- If a car tears the charging cord out of its gland, the cord's cores must not pull on the circuit boards. This part holds them in the station's head.
- Cores: three of 4.8 mm and one of 2.3 mm, side by side in a bundle about 10.3 mm across. Three carry mains or earth.
- They cross a housing rib about 2 mm thick, in a half-round notch of 5 mm radius. Datum: the notch's centre, level with the rib's top.
- Two posts, 6.4 mm across, stand 15 mm to each side of the datum along the rib. They end level with it, and have pilot holes for 2.9 mm screws.
- The front panel lies 19.5 mm above the datum.
- The pull runs along the cores; its force isn't specified and must be tested.
- Dry, sealed room, warmed by electronics.
- 4,000 a year.

What is asked for is the upper half of a clamp, in a material that insulates, doesn't feed a fire and keeps its pressure. Flame-retardant glass-filled nylon does all three and is moulded in one piece.

The saddle is bored to 10 mm, and with the rib's notch it closes to a full circle. The bundle measures 4.8 × 2.155 = 10.3 mm, so it is squeezed by about 0.3 mm when the screws are down. The saddle is 11 mm wide along the cores. It presses them gently from above, while the narrow rib bites from below.

Two flat feet, 2.5 mm thick, lie on the posts, with 3.2 mm holes 30 mm apart. The screws would bend such thin feet, so a rib 1.5 mm thick runs along each side, past the screw heads and into the saddle. The crown is also 2.5 mm thick. The whole part stands 7.5 mm high, well under the panel.

CAD program (OpenSCAD, mm):

```openscad
// Core grip. Saddle that clamps the cord's cores, so that a torn-off cord doesn't pull on the boards.

$fn = 96;

SIDES = [1, -1];
DRAFT = 1;
RIB_DRAFT = 0.6;
CLEAR = 3.2;  // clearance hole for 2.9
CORE_GRIP_HOLES = [for (s = SIDES) [0, s * 15]];
CORE_GRIP_T = 2.5;
CORE_GRIP_BORE = 10;

y = CORE_GRIP_HOLES[0][1];
crown = CORE_GRIP_BORE / 2 + CORE_GRIP_T;
width = 11;
length = 2 * (y + 4.5);
corner = 2;
eps = 0.01;

// Rounded block on z = 0, narrowing toward the top.
module drafted_plan(h) {
    hull()
        for (sx = SIDES, sy = SIDES)
            translate([sx * (width / 2 - corner), sy * (length / 2 - corner), 0])
                cylinder(h = h, r1 = corner, r2 = corner - h * tan(DRAFT));
}

// Drafted rib along y, t thick and l long at the root.
module rib(l, root, tip, t) {
    inset = 2 * (tip - root) * tan(RIB_DRAFT);
    translate([0, 0, root])
        linear_extrude(height = tip - root, scale = [(t - inset) / t, (l - inset) / l])
            square([t, l], center = true);
}

module along(d) {
    rotate([0, 90, 0])
        cylinder(h = 2 * y, d = d, center = true);
}

difference() {
    union() {
        intersection() {
            drafted_plan(crown + 1);
            union() {
                translate([-width / 2 - 1, -length / 2 - 1, -1])
                    cube([width + 2, length + 2, CORE_GRIP_T + 1]);
                along(2 * crown);
            }
        }
        for (s = SIDES)
            translate([s * 4, 0, 0])
                rib(2 * (y + 2), CORE_GRIP_T, 6, 1.5);
    }
    along(CORE_GRIP_BORE);
    for (p = CORE_GRIP_HOLES)
        translate([p[0], p[1], -eps])
            cylinder(h = CORE_GRIP_T + 2 * eps, d = CLEAR);
}
```
